This rod links the piston of a spring balancer to the eye that pulls on a robot's arm. Zero is the front face of the piston's hub.

Behind it, the hub has a 24.2 mm hole, 16 long, then room for an M24 nut 21.5 high. Rod and nut may reach back to -42. In front, the eye's end face lies at 438; it is tapped M24, 39 deep in a 45 hole. Between them the rod slides through two PTFE-lined bushes of 40 mm bore and a rubber wiper. With the rod fully drawn in, these occupy 348 to 422. It moves 240 forward from there.

The pull swings between 3.4 and 8.8 kN, about a million times a year. No grease reaches the bushes, and coolant mist settles on the part outside. Quantity: 200 a year.

The bushes set the diameter at 40 mm, and the full diameter must cover them and the wiper over all 240 mm of travel. It runs from 4 to 438, so it does so at both ends of the stroke.

Unlubricated PTFE and a wiper need a hard, smooth surface that won't rust. The bar is therefore ground and given 15 µm of hard chrome, with the threads masked.

The rod goes into the wiper and the bushes rear end first. An edge broken by only 0.6 mm at 45° can cut the wiper's lip and scrape the PTFE. The shoulder there therefore has a 20° cone, from 37 mm up to the full diameter, 4 mm long and polished before it is chromed.

Both ends step down to M24. The shoulders locate the piston and the eye, so the length between them is set on the lathe. The rear stud is 42 mm long and passes the hub and the nut. The front one is 34, short of the bottom of its hole, with a 6 mm relief of 19.6 diameter so that the shoulder seats. That relief is the weakest section: 8.8 kN over 302 mm² is 29 MPa, a light load for 42CrMo4 even with a million swings a year.

CAD program (CadQuery, mm):

```python
"""Piston rod, along z with the eye's end up. The front face of the piston's hub, the brief's zero, is at z = 24."""

import math
import cadquery as cq

SHOULDER_X, SHOULDER_Z = 290, 750
PLAY = 0.05
EDGE = 0.6
SEAL_LEAD = 20  # the angle of the cone that leads a shaft into its seal, DIN 3760
TRUNNION_X = -378
TRUNNION_Z = 757
CRANK_R = 276
PISTON_BACK = -150
ROD_D = 40
ROD_THREAD = 24
ROD_LEAD = 37  # the diameter that the cone at the rear shoulder starts from
EYE_SHANK = 80
DEAD_CENTRE = math.hypot(SHOULDER_X - TRUNNION_X, SHOULDER_Z - TRUNNION_Z) - CRANK_R

PISTON_HUB = 24
NUT_SEAT = 8
ROD_SHOULDER, ROD_STUD, ROD_RELIEF = DEAD_CENTRE - EYE_SHANK - PISTON_BACK, 34, 6
ROD_RELIEF_D = 19.6

rod_start = NUT_SEAT - 26
rod_end = ROD_SHOULDER + ROD_STUD
rod_r = (ROD_D - PLAY) / 2
thread_r = ROD_THREAD / 2

rod = (
    cq.Workplane("XZ")
    .polyline([
        (0, rod_start),
        (thread_r - EDGE, rod_start),
        (thread_r, rod_start + EDGE),
        (thread_r, PISTON_HUB),
        # The cone that leads the rod into its wiper and bushes, rear end first; polished before it is chromed
        (ROD_LEAD / 2, PISTON_HUB),
        (rod_r, PISTON_HUB + (rod_r - ROD_LEAD / 2) / math.tan(math.radians(SEAL_LEAD))),
        (rod_r, ROD_SHOULDER - EDGE),
        (rod_r - EDGE, ROD_SHOULDER),
        (ROD_RELIEF_D / 2, ROD_SHOULDER),
        (ROD_RELIEF_D / 2, ROD_SHOULDER + ROD_RELIEF),
        (thread_r, ROD_SHOULDER + ROD_RELIEF),
        (thread_r, rod_end - EDGE),
        (thread_r - EDGE, rod_end),
        (0, rod_end),
    ])
    .close()
    .revolve(360, (0, 0, 0), (0, 1, 0))
)

result = rod
```
